Please design the body that joins a 400 W servo motor's two end shields, holds its stator and carries off the heat. We need 20,000 a year.

Datum: motor axis, z = 0 at the rear end.
- Shields: seats at z = 0 and 91. Spigots 6 mm long, for bores of 55.5 (rear) and 53 mm (front). Four M3 screws at each end, at (16.7, 26.6) and quarter turns, up to 8.5 mm deep. A 2 mm spring pin, 10 long, at (-16.7, 26.6) in the rear.
- Stator: steel, 55 mm outside, from z = 20 to 72.5. It passes in from the rear, grips by 0.09 mm and reacts 3.81 N m.
- Flange: 60 mm square. Its bolts, on a 70 mm circle at 45°, need 9.5 mm of room.
- Face x = -30: a plug 12.6 x 4.4 passes at y = -2, z = 7.3. M2.5 cap screws at y = ±13.5, z = 14.3; M3 earth screw at y = 11.2, z = 6.1. A gasket seals here.

The case reaches 95 °C.

Heat and a constant outline point to extruded 6063, sawn to 91 mm. The profile is 60 mm square, with corners relieved at R4.75 round the bolt centres.

It is extruded with a 52 mm bore and bored in one chucking, so that shields and stator share an axis. The bore steps down from the rear: 55.5 mm lets the stator pass, 54.91 grips it, and 53 leaves a shoulder against its front. With both parts 75 K warmer the 0.09 mm fit loses about 0.045, so it still holds.

Mid-face at the rear bore the wall is about 2.2 mm. The M3 threads lie beside the corner reliefs, where there is more metal.

Fine grooves run along three faces. The fourth is plain for the gasket, with a 17.5 x 5 mm round-ended window for the plug. The cap's threads are blind, so nothing leaks past them. Anodising is masked at bores, threads and the earth seat.

The part in CadQuery (millimetres):

```python
"""Housing."""

import math
import cadquery as cq

BODY = 60
FLANGE_T = 6.5
NECK = 1
HOUSING_L = 91
RELIEF, RELIEF_R, EDGE_R = 10, 4.75, 2.5  # corners, relieved for the mounting bolts
RIBS, RIB_PITCH, RIB_GAP, RIB_DEPTH = 57, 0.6, 0.55, 0.07
FRONT_BORE, REAR_BORE = 53, 55.5
TIE_AT = (16.7, 26.6)  # first of four screws at each end, set like a pinwheel
TIE_THREAD = 3
TIE_DEPTH = 9.5
WINDOW_W, WINDOW_H, WINDOW_Y, WINDOW_UP = 17.5, 5, -2, 7.3  # for the stator's plug, under the cap
EARTH_Y = 11.2
EARTH_UP = 6.1
EARTH_THREAD = 3
EARTH_DEPTH = 6.5
DOWEL_AT = (-TIE_AT[0], TIE_AT[1])
DOWEL_D = 2
DOWEL_L = 10
RIM = 1.5
SPIGOT_LEAD = (0.3, 1)  # across and along
SHEET, SHEETS = 0.35, 150
STACK = SHEET * SHEETS
STACK_IN = 26  # behind the flange face
STATOR_OD = 55
SHRINK_FIT = 0.09
COVER_H = 25
CROWN_H = 3.5
CAP_UP = 14.3
CAP_SCREW_Y = 13.5
CAP_THREAD = 2.5
CAP_DEPTH = 3.5  # blind, so that nothing passes the gasket
REAR_Z = CROWN_H + COVER_H
HOUSING_Z = REAR_Z + RIM
FLANGE_Z = HOUSING_Z + HOUSING_L + NECK + FLANGE_T
STACK_Z = FLANGE_Z - STACK_IN - STACK
PITCH = {2.5: 0.45, 3: 0.5}  # ISO coarse threads


def lean(depth, angle):
    return depth * math.tan(math.radians(angle))


def turn(x, y, angle):
    c, s = math.cos(math.radians(angle)), math.sin(math.radians(angle))
    return (x * c - y * s, x * s + y * c)


def revolved(corners):
    """Half a lengthwise section, of corners (r, z), revolved about the Z axis."""
    return cq.Workplane("XZ").polyline(corners).close().revolve(360, (0, 0, 0), (0, 1, 0))


def drill_depth(thread, depth):
    return depth + 1.6 * PITCH[thread]


def tapped_hole(thread, depth):
    """A blind thread below z = 0, with the tap drill's run-on and its 140 degree point."""
    core, end = (thread - PITCH[thread]) / 2, drill_depth(thread, depth)
    return revolved([(0, 0), (thread / 2, 0), (thread / 2, -depth), (core, -depth), (core, -end), (0, -end - lean(core, 20))]).val()


def drilled_hole(d, depth):
    """A blind hole below z = 0, with the drill's 140 degree point."""
    return revolved([(0, 0), (d / 2, 0), (d / 2, -depth), (0, -depth - lean(d / 2, 20))]).val()


TIES = [turn(*TIE_AT, 90 * k) for k in range(4)]
CAP_SCREWS = [(0, side * CAP_SCREW_Y) for side in (-1, 1)]


def body_outline():
    return (
        cq.Sketch()
        .rect(BODY, BODY - 2 * RELIEF)
        .rect(BODY - 2 * RELIEF, BODY)
        .clean()
        .vertices("not(>X or <X or >Y or <Y)")
        .fillet(RELIEF_R)
        .reset()
        .vertices(">X or <X or >Y or <Y")
        .fillet(EDGE_R)
        .reset()
    )


def housing_profile():
    """The extrusion: ribbed on three sides, and plain where the cap's gasket lies."""
    gaps = [
        cq.Location((0, 0, 0), (0, 0, 1), angle) * cq.Location((BODY / 2, (k - (RIBS - 1) / 2) * RIB_PITCH, 0))
        for angle in (-90, 0, 90)
        for k in range(RIBS)
    ]
    groove = [(-RIB_DEPTH, 0), (RIB_DEPTH, -RIB_GAP), (RIB_DEPTH, RIB_GAP), (-RIB_DEPTH, 0)]
    return body_outline().push(gaps).polygon(groove, mode="s").reset()


def housing_bore():
    """From the rear end: the rear spigot's bore, the stator's seat with its shoulder, the front spigot's bore."""
    rear, seat, front = REAR_BORE / 2, (STATOR_OD - SHRINK_FIT) / 2, FRONT_BORE / 2
    start, across = STACK_Z - HOUSING_Z, SPIGOT_LEAD[0]
    return [(rear + across, 0), (rear, SPIGOT_LEAD[1]), (rear, start - 2), (seat, start), (seat, start + STACK), (front, start + STACK),
            (front, HOUSING_L - SPIGOT_LEAD[1]), (front + across, HOUSING_L)]


tie_hole, cap_hole = tapped_hole(TIE_THREAD, TIE_DEPTH), tapped_hole(CAP_THREAD, CAP_DEPTH)
earth_hole, dowel_hole = tapped_hole(EARTH_THREAD, EARTH_DEPTH), drilled_hole(DOWEL_D, DOWEL_L)

housing = cq.Workplane("XY").placeSketch(housing_profile()).extrude(HOUSING_L)
housing = housing.cut(revolved([(0, 0), *housing_bore(), (0, HOUSING_L)]))
for x, y in TIES:
    for z, flip in ((0, 180), (HOUSING_L, 0)):
        housing = housing.cut(tie_hole.moved(cq.Location((x, y, z), (flip, 0, 0))))
housing = housing.cut(dowel_hole.moved(cq.Location((*DOWEL_AT, 0), (180, 0, 0))))

window = (
    cq.Workplane("YZ")
    .workplane(offset=-BODY / 2)
    .center(WINDOW_Y, WINDOW_UP)
    .slot2D(WINDOW_W, WINDOW_H)
    .extrude(RELIEF)
)
housing = housing.cut(window)
for _, y in CAP_SCREWS:
    housing = housing.cut(cap_hole.moved(cq.Location((-BODY / 2, y, CAP_UP), (0, -90, 0))))
housing = housing.cut(earth_hole.moved(cq.Location((-BODY / 2, EARTH_Y, EARTH_UP), (0, -90, 0))))

result = housing
```
